This link swings a robot's finger open and shut through 40°. Datum: its pivot axis z, with x toward the finger's knuckle.
- Pivot and knuckle are 2 mm pins, 21.84 mm apart.
- The hand's side plates stand 14 mm apart, centred on the link.
- A brass toothed sector drives it, and turns on the same pivot pin: 5 mm wide, 4.75 mm tip radius, with a flat 1.85 mm from the axis. The flat faces the knuckle, its normal turned 3.2° from x.
- The sector brings 146 N mm at every grip.
- At the knuckle the finger has a slot 6 mm wide.
- Beside the sector, guides on the side plates come within 5.2 mm of the pivot axis, and the hand's flange, which is recessed for the sector itself, within 4.5 mm.
- 2 a year, for classroom use.

The metal sector takes the tooth load, so the link itself can be printed in PA12 and painted.

Its pivot end is a fork of 3.6 mm radius, clear of the guides and the flange, that tapers into the arm within 7 mm. The slot is 5.4 mm wide, which leaves 0.2 beside the sector. Its floor lies 1.95 from the axis, 0.1 behind the flat. Epoxy fills these gaps, and the slot stays unpainted for it. If the flat alone carried the torque, the floor would see 3 × 146/(5 × 3.1²) = 9 MPa, under the 12 that nylon bears for good.

Bosses widen the pivot to 13.6 mm, 0.2 short of each plate, so the link stays upright on its pin. The arm is 4.4 mm thick and 11.6 wide. It narrows to 5.6 for the last 5.5 mm before the knuckle, to enter the finger's slot. Both bores are reamed to 2.05.

The part in build123d (millimetres):

```python
"""Sector link."""

from math import acos, atan2, cos, degrees, hypot, sin
from build123d import *

PLAY = 0.2  # between faces that pass each other
SHAFT = 2
FIT, REAMED_OFF = 0.05, 0.02  # what a reamed bore is over its shaft; what a printed one is under that
PLATE_Y = 7
LINK_TEETH = 17
RACK_W = 5
LINK_FLAT, LINK_BOND = 1.85, 0.1  # the grip sector's flat from its axis, and the epoxy behind it
LINK_FORK_R, LINK_FORK_L = 3.6, 7  # the rear link's fork round that sector, which tapers into the link
REAR_PIVOT = (30.5, 7)
REAR_KNUCKLE = (39.5, 26.9)
FINGER_W = 11.6
LINK_W = 5.6
LINK_T = 4.4
CUT = Mode.SUBTRACT
UP = (Align.CENTER, Align.CENTER, Align.MIN)
REAMED = []  # the bores of a printed piece that are reamed in a jig: mouth, way, diameter, depth


def block(xs, ys, zs, mode=Mode.ADD):
    with Locations(tuple(sum(span) / 2 for span in (xs, ys, zs))):
        Box(*(abs(b - a) for a, b in (xs, ys, zs)), mode=mode)


def both(half):
    return -half, half


def rounds(axis, spots, span, d, mode=Mode.ADD):
    """Bosses or holes along an axis, at the spots (the other two coordinates, in the order x, y, z)."""
    k = "xyz".index(axis)
    with Locations(*[Plane((*spot[:k], min(span), *spot[k:]), z_dir=[float(i == k) for i in range(3)]) for spot in spots]):
        Cylinder(d / 2, abs(span[1] - span[0]), align=UP, mode=mode)


def prism(axis, outline, span, mode=Mode.ADD):
    """An outline (points or a sketch, in the other two coordinates) extruded along an axis."""
    plane = {"x": Plane.YZ.offset(min(span)), "y": Plane.XZ.offset(-max(span)), "z": Plane.XY.offset(min(span))}[axis]
    faces = [Face(Wire.make_polygon(outline))] if isinstance(outline, list) else outline.faces()
    extrude([plane * face for face in faces], abs(span[1] - span[0]), dir=plane.z_dir, mode=mode)


def lead_in(axis, spots, mouth, way, d, size=0.3):
    """Chamfers the mouths of holes of diameter d that run from mouth along +axis (way 1) or -axis (way -1)."""
    k = "xyz".index(axis)
    with Locations(*[Plane((*spot[:k], mouth, *spot[k:]), z_dir=[way * float(i == k) for i in range(3)]) for spot in spots]):
        Cone(d / 2 + size, d / 2 - 0.1, size + 0.1, align=UP, mode=CUT)


def bores(axis, spots, span, d):
    """Through holes with a lead-in at the span's first end."""
    rounds(axis, spots, span, d, CUT)
    lead_in(axis, spots, span[0], 1 if span[1] > span[0] else -1, d)


def journals(axis, spots, span, d=SHAFT):
    """Bearings for a shaft of diameter d: printed small, and reamed to size."""
    bores(axis, spots, span, d + FIT - REAMED_OFF)
    k = "xyz".index(axis)
    REAMED.extend(([*spot[:k], span[0], *spot[k:]], [(i == k) * (1 if span[1] > span[0] else -1) for i in range(3)], d + FIT, abs(span[1] - span[0])) for spot in spots)


def nose(root, half, centre, r):
    """A lug that runs from a root of this half width, by tangents, round a circle on the x axis."""
    turn = atan2(half, root - centre) + (1 if root > centre else -1) * acos(r / hypot(half, root - centre))
    x, y = centre + r * cos(turn), r * sin(turn)
    tip = (centre - r if root > centre else centre + r, 0)
    return Face(Wire([*Wire.make_polygon([(x, y), (root, half), (root, -half), (x, -y)], close=False).edges(), Edge.make_three_point_arc((x, -y), tip, (x, y))]))


def reach(pivot, knuckle):
    return hypot(knuckle[0] - pivot[0], knuckle[1] - pivot[1]), atan2(knuckle[1] - pivot[1], knuckle[0] - pivot[0])


def link(length):
    block((0, length), both(LINK_T / 2), both(LINK_W / 2))
    rounds("z", [(length, 0)], both(LINK_W / 2), LINK_T)
    rounds("z", [(0, 0)], both(PLATE_Y - PLAY), LINK_T + 0.4)


def sector_seat():
    """The grip sector's place in its link: in the open hand, the tooth next to its middle one points at the rack that drives it."""
    return Rot(0, 0, -90 - degrees(reach(REAR_PIVOT, REAR_KNUCKLE)[1]) - 360 / LINK_TEETH)


length, _ = reach(REAR_PIVOT, REAR_KNUCKLE)
slot = RACK_W / 2 + PLAY
with BuildPart() as part:
    link(length)
    block((0, length - 5.5), both(LINK_T / 2), both(FINGER_W / 2))
    prism("z", nose(LINK_FORK_L, LINK_T / 2, 0, LINK_FORK_R), both(FINGER_W / 2))
    with Locations(sector_seat()):  # the fork's slot, left bare of paint
        block((-LINK_FLAT - LINK_BOND, LINK_FORK_L), both(LINK_FORK_L), both(slot), CUT)
    chamfer(part.edges().filter_by(GeomType.CIRCLE).filter_by_position(Axis.Z, -slot - FIT, slot + FIT), 0.3)
    journals("z", [(0, 0), (length, 0)], (PLATE_Y - PLAY, -PLATE_Y))

result = part.part
```
